This is the main body of an unpowered toy racing car that rolls down a track. Datum: belly plane z = 0, up positive; x = 0 midway between the axles, nose towards −x.

- Two axle bars, 15 mm wide, cross the belly at x = ±60. Each bears on the body at z = 4.5 and must sit square within 0.25°.
- A recess in each bar's back, 35.2 mm long and 1 mm deep, fits over the body's sides and centres the bar.
- Room for three to nine steel washers, 25.4 mm across and 2.1 mm thick, bedded in putty, none below the belly. Their centre lies behind x = 0.
- A flat place on the belly for a 42 × 9.5 mm name label.
- A starting pin on the centre line reaches up to z = 8.6 and holds the nose.
- Length at most 177.8 mm.
- A hand presses down with 150 N anywhere between the axles.
- Look: old open-cockpit racer.
- Dry indoor use; 20,000 a year.

The bars fix the width at 35 mm, and the length gauge allows 177 mm. I rout the body from a planed pine blank, grain lengthwise, from the top and then from the belly, and paint it.

Both seats are 15.1 mm wide and cut in one clamping. Their 0.1 mm of play allows 0.17° of yaw. They run right across, so the cutter passes out at the sides.

Two 27 mm pockets, 10 and 11 mm deep, take four and five washers. They sit at x = 5 and 35, which leaves flat belly for the label ahead of them and 4 mm of wood before the rear seat.

The cockpit floor at z = 18 leaves 7 mm over the rear pocket. With the hand there, the moment is 150 × 95 × 25 / 120 = 2,970 N·mm, which gives about 7 MPa, low for pine along the grain.

The belly's 6 mm edge radius ends below the pin's top, so the pin meets an upright nose face.

The model, in CadQuery:

```python
"""Body."""

import cadquery as cq

NOSE, TAIL, WIDTH = -88, 89, 35
NOSE_R, TAIL_R, BELLY_R = 12, 8, 6  # the belly runs flat to the nose, so that a short starting pin holds it
HEIGHT, COCKPIT_FLOOR, TOP_R = 32, 18, 7
TOP = [(NOSE, 18), (-24, HEIGHT), (4, HEIGHT), (10, COCKPIT_FLOOR), (40, COCKPIT_FLOOR),
       (48, HEIGHT), (66, HEIGHT), (TAIL, 20)]  # hood, cowl, cockpit, headrest and tail
TOP_BLENDS = [100, 10, 10, 10, 10, 20]
WHEELBASE = 120
AXLES = [-WHEELBASE / 2, WHEELBASE / 2]
POCKET_D = 27
POCKETS = [(5, 10), (35, 11)]  # place and depth, with room for more washers under a light body
BAR_W = 15
SEAT_W, SEAT_DEPTH = BAR_W + 0.1, 4.5

body = (
    cq.Workplane("XZ")
    .polyline(TOP + [(TAIL, 0), (NOSE, 0)])
    .close()
    .extrude(WIDTH / 2, both=True)
)
for (x, z), radius in zip(TOP[1:-1], TOP_BLENDS):
    body = body.edges(cq.selectors.NearestToPointSelector((x, 0, z))).fillet(radius)

body = body.edges("|Z and <X").fillet(NOSE_R)
body = body.edges("|Z and >X").fillet(TAIL_R)
flanks = body.faces().filter(lambda f: abs(f.normalAt().z) < 0.01)
body = flanks.edges().filter(lambda e: e.BoundingBox().zmin > BELLY_R).fillet(TOP_R)
body = body.faces("<Z").edges().fillet(BELLY_R)

seats = (
    cq.Workplane("XY")
    .pushPoints([(x, 0) for x in AXLES])
    .rect(SEAT_W, WIDTH)
    .extrude(SEAT_DEPTH)
)
body = body.cut(seats)
for x, depth in POCKETS:
    body = body.cut(cq.Workplane("XY").center(x, 0).circle(POCKET_D / 2).extrude(depth))

result = body
```
